Caretakers open this lid to reach the drives of a snow robot, so it must lift by hand and seal out meltwater when shut. With y from the machine's front and x from its middle, it turns about a line at y 275, where a fixed hood ends, on two hinges with M3 screws at x ±160 and ±192, y 287, covers a body 580 mm wide back to y 645, where the tail falls away at 45°, and rests on 3 mm foam squeezed to 2. It carries a camera platform on four M4 posts at x ±140, y 364 and 544, with a 6 mm cable whose grommet needs a 30 mm hole at y 455; M6 knobs hold it down at x ±272, y 515, an M4 bow handle of 100 mm span sits at y 600, and two stiffening ribs will be welded beneath. Yearly need: 20.

A flat sheet with one fold does the job, as the ribs supply the stiffness. It is 1.5 mm DC01, laser cut, folded and powder coated. Steel lets the ribs be spot welded on. The sheet weighs about 580 × 385 × 1.5 mm³ × 7.85 g/cm³ = 2.6 kg, light enough to lift by hand.

The front edge stops at y 276, 1 mm behind the hinge line, so that it clears the hood. At y 645 a 16 mm lip turns down at 45° and carries water on to the sloping tail.

The hinge screws go into M3 clinch nuts, because 1.5 mm is too thin for a thread. Posts and handle get 4.5 mm clearance holes and the knobs 6.6. Beyond these and the grommet's hole nothing pierces the sheet: in a spare 3 mm hole beside a knob, closed only by the foam below, water would stand and could creep in where the foam tears or comes unstuck.

The part in CadQuery (millimetres):

```python
"""Deck lid. The outer face lies on z = 0."""

import math
import cadquery as cq

SIDES = (1, -1)  # left, right
COVER_T = 1.5
CLEAR = {3: 3.4, 4: 4.5, 5: 5.5, 6: 6.6, 8: 9, 10: 11, 12: 13.5}  # clearance holes, ISO 273 medium
CLINCH = {3: (4.2, 6.3, 1.5), 4: (5.4, 7.9, 2), 5: (6.4, 8.7, 2), 6: (8.7, 11, 4)}  # self-clinching nuts: hole, body, height
HALF_W = 290
DECK_Z = 456
HINGE_Y = 275
DECK_END = 645
HOOD_ANGLE = 20
SEAM = 1  # each cover ends this far from the hinge line
TAIL_ANGLE = 45
SCREW_X = 272  # line of the cover screws
HINGE_X = 176
KNUCKLE = 5
HINGE_HOLE, HINGE_HOLES = 12.5, 32  # from the pin, and along it
LID_PIN = (HINGE_Y - KNUCKLE / 2 * math.tan(math.radians(HOOD_ANGLE / 2)), DECK_Z + KNUCKLE / 2)
LID_LIP = 16
KNOB_Y = 515
HANDLE_Y = 600
HANDLE_SPAN = 100
GROMMET_Y = 455
GROMMET_HOLE = 30
PLATFORM_W = 300
PLATFORM_L = 200
PLATFORM_Y = 454
POSTS = [(s * (PLATFORM_W / 2 - 10), PLATFORM_Y + k * (PLATFORM_L / 2 - 10)) for s in SIDES for k in SIDES]


def toward(point, length, angle):
    return point[0] + length * math.cos(math.radians(angle)), point[1] + length * math.sin(math.radians(angle))


HINGE_SCREW_X = [s * HINGE_X + k * HINGE_HOLES / 2 for s in SIDES for k in SIDES]
HINGE_SCREW = HINGE_HOLE - (HINGE_Y - LID_PIN[0])  # from the hinge line

# Section of the folded sheet, in YZ
outer_bend = (DECK_END, 0)
inner_bend = (DECK_END - COVER_T * math.tan(math.radians(TAIL_ANGLE / 2)), -COVER_T)
lip_end = toward(outer_bend, LID_LIP, -TAIL_ANGLE)
section = [
    (HINGE_Y + SEAM, 0),
    outer_bend,
    lip_end,
    toward(lip_end, COVER_T, -TAIL_ANGLE - 90),
    inner_bend,
    (HINGE_Y + SEAM, -COVER_T),
]

lid = (
    cq.Workplane("YZ")
    .polyline(section)
    .close()
    .extrude(HALF_W, both=True)
    .edges(cq.selectors.NearestToPointSelector((0, *outer_bend)))
    .fillet(2 * COVER_T)
    .edges(cq.selectors.NearestToPointSelector((0, *inner_bend)))
    .fillet(COVER_T)
)

holes = [
    ([(s * SCREW_X, KNOB_Y) for s in SIDES], CLEAR[6]),
    ([(s * HANDLE_SPAN / 2, HANDLE_Y) for s in SIDES] + POSTS, CLEAR[4]),
    ([(0, GROMMET_Y)], GROMMET_HOLE),
    ([(x, HINGE_Y + HINGE_SCREW) for x in HINGE_SCREW_X], CLINCH[3][0]),
]
for spots, d in holes:
    lid = lid.cut(cq.Workplane("XY").pushPoints(spots).circle(d / 2).extrude(-COVER_T))

result = lid
```
